Ahead of an underwater vehicle, a sloping stay meets a boom at 16 degrees and holds it up. We need the piece that joins them, one on each side, 24 a year.

Both are 40 mm square box sections whose inboard faces lie in one plane. All bolts are M10 and pass square to that plane. With the stay's rear bolt as origin, x forward and z up, in mm: the stay's other bolt is at (48.6, -11.7), and the boom's bolts are at (-1.5, -52.1) and (123.4, -46.7). Flange nuts, 21 across, bear on your part.

The stay pulls with up to 1.1 kN along its length when the vehicle is snatched at launch. Search coils that sense metal hang close below, so the piece itself may not be metal. It sits in sea water, and should not stick out past the boxes where a line could catch.

All four bolts cross one flat plane, so a flat plate does the job. I rout it from 6 mm phenolic laminate, which the coils don't sense.

The stay's 1.1 kN goes through two bolts. Each presses the plate with 550 / (10 x 6) = 9 MPa, which the laminate takes easily. The two bolts in each box also keep it from turning on the plate.

The outline has four corners, each 19 mm off a box's centre line, so it ends 1 mm inside the boxes' outer edges there and offers a line nothing to catch. It is about 168 long and 93 high. The corners are rounded to 8 mm. The holes are 11, which leaves room to line up four bolts in two sloping boxes.

The part in build123d (millimetres):

```python
"""Gusset. Unlike in the brief, x runs aft and y up, and the stay's rear bolt is at (-1165.8, 265.8); z runs through the plate."""

from build123d import *

UNDER = (Align.CENTER, Align.CENTER, Align.MAX)
CLEAR = {2.5: 2.9, 3: 3.4, 4: 4.5, 5: 5.5, 6: 6.6, 8: 9, 10: 11, 20: 21}
STAY_FOOT = (-490, 428)
STAY_ANGLE = 13.5
BOOM_FOOT = (-440, 182)
BOOM_ANGLE = -2.5
GUSSET_T = 6
STAY_GUSSET_X = (-695, -745)
BOOM_GUSSET_X = (-725, -850)
STAY, BOOM = (Pos(x, 0, z) * Rot(0, -angle, 0) for (x, z), angle in ((STAY_FOOT, STAY_ANGLE), (BOOM_FOOT, BOOM_ANGLE)))


def spot(place, *point):
    return (place * Pos(*point)).position


GUSSET_BOLTS = [*[spot(STAY, x, 0, 0) for x in STAY_GUSSET_X], *[spot(BOOM, x, 0, 0) for x in BOOM_GUSSET_X]]


def outline(*corners, plane=Plane.XY):
    """A closed sketch through corners (x, y). A third number rounds that corner or, if negative, chamfers it."""
    area = sum(a[0] * b[1] - a[1] * b[0] for a, b in zip(corners, corners[1:] + corners[:1]))
    with BuildSketch(plane) as s:
        Polygon(*[c[:2] for c in corners[::1 if area > 0 else -1]], align=None)
        for x, y, size in (c for c in corners if len(c) > 2 and c[2]):
            corner = s.vertices().sort_by_distance((x, y))[0]
            fillet(corner, size) if size > 0 else chamfer(corner, -size)
    return s.sketch


def holes(places, d, depth):
    with Locations(*places):
        Cylinder(d / 2, depth, align=UNDER, mode=Mode.SUBTRACT)


corners = [spot(STAY, STAY_GUSSET_X[0] + 22, 0, 19), spot(BOOM, BOOM_GUSSET_X[1] - 22, 0, 19), spot(BOOM, BOOM_GUSSET_X[1] - 22, 0, -19), spot(BOOM, BOOM_GUSSET_X[0] + 22, 0, -19)]
with BuildPart() as p:
    extrude(outline(*[(c.X, c.Z, 8) for c in corners]), GUSSET_T)
    holes([Pos(b.X, b.Z, GUSSET_T) for b in GUSSET_BOLTS], CLEAR[10], GUSSET_T)

result = p.part
```
